Design the upper front bodywork of a low warehouse robot. Heights are from the floor, distances from the robot's centre.

A round deck of 344 mm radius turns in the middle. Shelves rest on it at 251 mm and must not touch this part. The outline is a 475 mm circle between flanks 706 mm apart. A matching rear part begins 4 mm behind the centre.

Below sits a front panel, from 292 mm forward. Its top edge is at 188 mm, and at 233 mm over the middle 160 mm. Two M6 posts end at 237 mm height, 328 mm forward and 226 mm to each side. By each wheel an upright steel plate, which begins 62 mm forward, ends in an arc of 138 mm radius about the axle, which is 100 mm high; its inner face is 343 mm out. A trim ring round each wheel stands out through the flank; its radius is 129 mm about the axle, and its top is cut flat at 225 mm.

A hand may lean on it with 300 N. It must lift off for service. 1,000 a year.

The roof needs stiffening and seats on its inside, which formed sheet would have to get from glued pieces. So I mould it in ABS with a 3.5 mm wall, pulled upward, with 1° of draft on the sides.

The top is at 249 mm, 2 mm under the shelf. The opening has a radius of 350 mm, 6 mm clear of the deck, and a 2.4 mm collar hangs round it to stiffen the edge, back to 92 mm ahead of the centre.

Eight ribs stiffen the roof. Six of them stand on the front panel's top edge, so a leaning hand is carried there as well as by the two screws. They are 2.5 mm thick at the root, which is 71% of the wall. Sink marks stay faint only up to about 60%, or 2.1 mm, so some will show on the roof. A thinner root would leave too little at the feet, which the draft already brings down to 1.5 mm, so the mould needs a grained face over the roof to hide the marks. The sides stay smooth, as grain would scuff there at 1° of draft.

Beside the wheels only a few millimetres remain between opening and flank. These thin arms cannot hold themselves, so two forked ribs on each reach over and behind the steel plate.

Two M6 screws release the cover upward. The 300 N still has to be tested on a first moulding.

CAD program (CadQuery, mm):

```python
"""Front cover."""

import math
import cadquery as cq

T5 = 4.76
T10 = 9.53
CLEAR = {3: 3.4, 4: 4.5, 5: 5.5, 6: 6.6, 8: 9, 10: 11}  # ISO 273 clearance holes
SIDES = (-1, 1)  # left, right


def polar(radius, angle, centre=(0, 0)):
    return centre[0] + radius * math.cos(math.radians(angle)), centre[1] + radius * math.sin(math.radians(angle))


def both_sides(*points):
    return [(x, s * y) for x, y in points for s in SIDES]


BODY_R, BODY_Y, CORNER_R = 475, 353, 70  # plan at the covers' lower edge
DRAFT = 1
SLOPE = math.tan(math.radians(DRAFT))
COVER_Z, COVER_TOP, COVER_WALL, COVER_GAP = 62, 249, 3.5, 8
CROWN = [(385, COVER_TOP), (440, 246), (490, 217)]  # radius and height of the top's creases
CREASE_R, TOP_LINE_R = 6, 403
LIP, LIP_H = 1.2, 6
OPENING_R = 350
ARCH_R, ARCH_TOP, FLARE_R, FLARE_OUT = 130, 226, 147, 5
BROW_Y, BROW_Z = 88, 240
COVER_SCREWS, COVER_SEAT_Z, COVER_SEAT_T = both_sides((-328, 226), (328, 199)), 237, 3
COVER_RIBS, COVER_RIB_T, RIB_DRAFT = (7, 22, 39, 54), 2.5, 0.5  # degrees to each side of the centre line
COLLAR_Z, COLLAR_T, RIB_KNEES = 237, 2.4, [(432, 234), (460, 214)]  # the collar stiffens the deck's opening
ARCH_FORKS, FORK_DEPTH, FORK_PLAY = (92, 108), 8, 0.2  # forked ribs hold each arm of the cover to the steel plate by the wheel
FASCIA_Z = 45
FASCIA_TOP = 189
FASCIA_X = 292
REAR_OPENING_X = 335
TAB_Y, TAB_TOP = 80, 234
SEAM = 0.6
HORN_R = 138
DECK_TOP = 245
DECK_Z = DECK_TOP - T10
BASE_Z, BASE_INSET = 25, 5
WHEEL_R = 100


def symmetric(flank):
    """A closed profile of (y, z) from its flank on one side."""
    return [*flank, *((-y, z) for y, z in reversed(flank))]


def across(points, width):
    """A profile of (x, z) extruded over a width about the centre line."""
    return cq.Workplane("XZ", origin=(0, width / 2, 0)).polyline(points).close().extrude(width)


def along(points, x, length):
    """A profile of (y, z) extruded forward from x."""
    return cq.Workplane("YZ", origin=(x, 0, 0)).polyline(points).close().extrude(length)


def turned(profile):
    """A profile of (radius, z) revolved about z."""
    return cq.Workplane("XZ").polyline(profile).close().revolve(360, (0, 0, 0), (0, 1, 0))


def block(x, y, z):
    return cq.Workplane("XY", origin=(x[0], y[0], z[0])).box(x[1] - x[0], y[1] - y[0], z[1] - z[0], centered=False)


def plan(inset, z):
    """The body's outline: a circle between two flat flanks."""
    r, flank = BODY_R - inset, BODY_Y - inset
    # the rounded corners keep their centres at every inset
    corner_y = BODY_Y - CORNER_R
    corner_x = math.sqrt((BODY_R - CORNER_R) ** 2 - corner_y**2)
    end_x, end_y = (c * r / (BODY_R - CORNER_R) for c in (corner_x, corner_y))
    return (
        cq.Workplane("XY", origin=(0, 0, z))
        .moveTo(corner_x, flank)
        .lineTo(-corner_x, flank)
        .tangentArcPoint((-end_x, end_y), relative=False)
        .threePointArc((-r, 0), (-end_x, -end_y))
        .tangentArcPoint((-corner_x, -flank), relative=False)
        .lineTo(corner_x, -flank)
        .tangentArcPoint((end_x, -end_y), relative=False)
        .threePointArc((r, 0), (end_x, end_y))
        .tangentArcPoint((corner_x, flank), relative=False)
        .close()
    )


def walls(inset):
    """The front half of the drafted walls."""
    body = plan(inset - (COVER_Z - BASE_Z) * SLOPE, BASE_Z).extrude(COVER_TOP, taper=DRAFT)
    return body.intersect(block((-600, 20), (-500, 500), (0, 300)))


def crown(inset):
    points = [(0, 0), (CROWN[-1][0], 0), *((r, z - inset) for r, z in reversed(CROWN)), (0, COVER_TOP - inset), (0, 0)]
    profile = (
        cq.Sketch()
        .polygon(points)
        .vertices(cq.selectors.BoxSelector((1, 1, -1), (BODY_R, 300, 1)))
        .fillet(40 - inset)
    )
    return cq.Workplane("XZ").placeSketch(profile).revolve(360, (0, 0, 0), (0, 1, 0))


def skin(inset):
    return (
        walls(inset)
        .intersect(crown(inset))
        .faces()
        .filter(lambda f: 0.01 < f.normalAt().z < 0.03)
        .edges()
        .filter(lambda e: e.BoundingBox().zmin > FASCIA_TOP)
        .fillet(CREASE_R - inset)
    )


def arch(radius, y):
    """A half round over the wheel on legs that spread by the draft."""
    x, z = polar(radius, DRAFT, (0, WHEEL_R))
    foot = x + (z - FASCIA_Z) * SLOPE
    return (
        cq.Workplane("XZ", origin=(0, y, 0))
        .moveTo(-x, z)
        .threePointArc((0, WHEEL_R + radius), (x, z))
        .lineTo(foot, FASCIA_Z)
        .lineTo(-foot, FASCIA_Z)
        .close()
    )


def flares(inset):
    lofts = [
        cq.Solid.makeLoft(
            [
                arch(FLARE_R + 20 - inset / 2, s * (BODY_Y - 9 - inset)).val(),
                arch(FLARE_R - 4 - inset / 2, s * (BODY_Y + 7 - inset)).val(),
            ],
            True,
        )
        for s in SIDES
    ]
    return (
        walls(inset - FLARE_OUT)
        .intersect(cq.Workplane("XY").newObject(lofts))
        .intersect(block((-600, 600), (-500, 500), (0, COVER_TOP - inset - 0.5)))
    )


def brow(inset):
    """The raised lip over the middle of the front panel."""
    ring = turned([(430, 200), (BODY_R + 5, 200), (BODY_R + 5, BROW_Z - 1 - inset), (430, CROWN[1][1] - 1 - inset)])
    flank = [(BROW_Y + 40 - inset, 205), (BROW_Y - 10 - inset, 255)]
    return ring.intersect(along(symmetric(flank), -500, 500)).intersect(walls(inset))


def cover_body(inset, front):
    body = skin(inset)
    if not inset:
        body = body.union(plan(-LIP, COVER_Z).extrude(LIP_H, taper=8))
    body = body.union(flares(inset))
    if front:
        body = body.union(brow(inset))
    return body.intersect(block((-600, 10), (-500, 500), (COVER_Z - inset, 300)))


def fascia_room(front):
    """The opening that a cover leaves for its fascia."""
    end = -(FASCIA_X if front else REAR_OPENING_X)
    side = (
        cq.Sketch()
        .polygon([(-520, FASCIA_Z), (end, FASCIA_Z), (end - 4, FASCIA_TOP), (-520, FASCIA_TOP), (-520, FASCIA_Z)])
        .vertices(cq.selectors.NearestToPointSelector((end - 4, FASCIA_TOP, 0)))
        .fillet(4)
    )
    room = cq.Workplane("XZ", origin=(0, 400, 0)).placeSketch(side).extrude(800)
    if front:
        points = symmetric([(TAB_Y + 2, FASCIA_TOP - 20), (TAB_Y - 2, TAB_TOP)])
        tab = cq.Sketch().polygon([*points, points[0]]).vertices().fillet(4)
        room = room.union(cq.Workplane("YZ", origin=(-520, 0, 0)).placeSketch(tab).extrude(90))
    return room


def cover_openings(front):
    edge = COVER_GAP / 2
    return (
        arch(ARCH_R, 400)
        .extrude(800)
        .intersect(block((-200, 200), (-500, 500), (0, ARCH_TOP)))
        .union(across([(-edge - 1, 200), (30, 200), (30, 260), (-edge, 260)], 800))
        .union(turned([(0, DECK_Z), (OPENING_R + 0.3, DECK_Z), (OPENING_R - 0.2, 260), (0, 260)]))
        .union(fascia_room(front))
    )


def cover_screws(front):
    return [(-abs(x), y) for x, y in COVER_SCREWS if (x < 0) == front]


def cones(points, z, bottom_r, top_r, height):
    cone = cq.Solid.makeCone(bottom_r, top_r, height)
    return cq.Workplane("XY", origin=(0, 0, z)).pushPoints(points).eachpoint(lambda loc: cone.moved(loc), True)


def cover_bosses(front):
    return cones(cover_screws(front), COVER_SEAT_Z, 9.5, 10, 9)


def cover_screw_wells(front):
    return (
        cq.Workplane("XY", origin=(0, 0, COVER_SEAT_Z))
        .pushPoints(cover_screws(front))
        .circle(CLEAR[6] / 2)
        .extrude(COVER_SEAT_T)
        .union(cones(cover_screws(front), COVER_SEAT_Z + COVER_SEAT_T, 6.5, 7, 12))
    )


def inner_wall(outside, z):
    return outside - COVER_WALL - (z - COVER_Z) * SLOPE


def cover_collar():
    ring = turned([(OPENING_R - 2, COLLAR_Z), (OPENING_R + COLLAR_T, COLLAR_Z), (OPENING_R + COLLAR_T + 0.2, COVER_TOP - 1), (OPENING_R - 2, COVER_TOP - 1)])
    end = [(-ARCH_FORKS[0] + (z - COLLAR_Z) * SLOPE, z) for z in (200, 260)]
    return ring.intersect(across([(-600, 200), *end, (-600, 260)], 1000))


def rib(points):
    """A drafted rib from its outline (outward, z)."""
    flank = [(COVER_RIB_T / 2 + (z - COVER_TOP + COVER_WALL) * math.tan(math.radians(RIB_DRAFT)), z) for z in (170, 270)]
    return across(points, 2 * COVER_RIB_T).intersect(along(symmetric(flank), 0, 500))


def fork(back, face, edge):
    """A rib's lower end, which reaches down behind a face and over its top edge."""
    return [(back + 1, edge - FORK_DEPTH), (face - 2, edge - FORK_DEPTH), (face - FORK_PLAY - 0.1, edge - FORK_DEPTH / 2), (face - FORK_PLAY, edge), (face + 20, edge)]


def cover_ribs(front):
    """All but the last pair of the roof's ribs stand on the fascia's top edge, and reach behind it where it stands free."""
    ribs, (knee_r, knee_z) = cq.Workplane("XY"), RIB_KNEES[1]
    for angle in COVER_RIBS:
        on_tab = front and polar(BODY_R, angle)[1] < TAB_Y
        edge = (TAB_TOP if on_tab else FASCIA_TOP) - SEAM
        foot = [(knee_r + 1, edge), (BODY_R + 10, edge)] if front and not on_tab else fork(knee_r, inner_wall(BODY_R, edge), edge)
        knees = RIB_KNEES if edge < knee_z else RIB_KNEES[:1]
        roof_rib = rib([(OPENING_R + 1, 260), (OPENING_R + 1, COLLAR_Z + 0.5), *knees, *foot, (foot[-1][0], 260)])
        for s in SIDES:
            ribs = ribs.union(roof_rib.rotate((0, 0, 0), (0, 0, 1), 180 + s * angle))
    for x in ARCH_FORKS:
        near = x - COVER_RIB_T / 2
        back, edge = math.sqrt((OPENING_R + 0.6) ** 2 - near**2), WHEEL_R + math.sqrt(HORN_R**2 - near**2)
        foot = fork(back, BODY_Y - BASE_INSET - T5, edge)
        arch_rib = rib([(back, 260), *foot, (foot[-1][0], 260)])
        for s in SIDES:
            ribs = ribs.union(arch_rib.rotate((0, 0, 0), (0, 0, 1), 90 * s).translate((-x, 0, 0)))
    return ribs.intersect(cover_body(COVER_WALL / 2, front))


front = True

result = (
    cover_body(0, front)
    .cut(cover_body(COVER_WALL, front))
    .union(cover_collar())
    .cut(cover_openings(front))
    .union(cover_ribs(front))
    .union(cover_bosses(front))
    .cut(cover_screw_wells(front))
    .cut(turned([(TOP_LINE_R - 0.3, COVER_TOP), (TOP_LINE_R, COVER_TOP - 1.6), (TOP_LINE_R + 8, COVER_TOP)]))
)
```
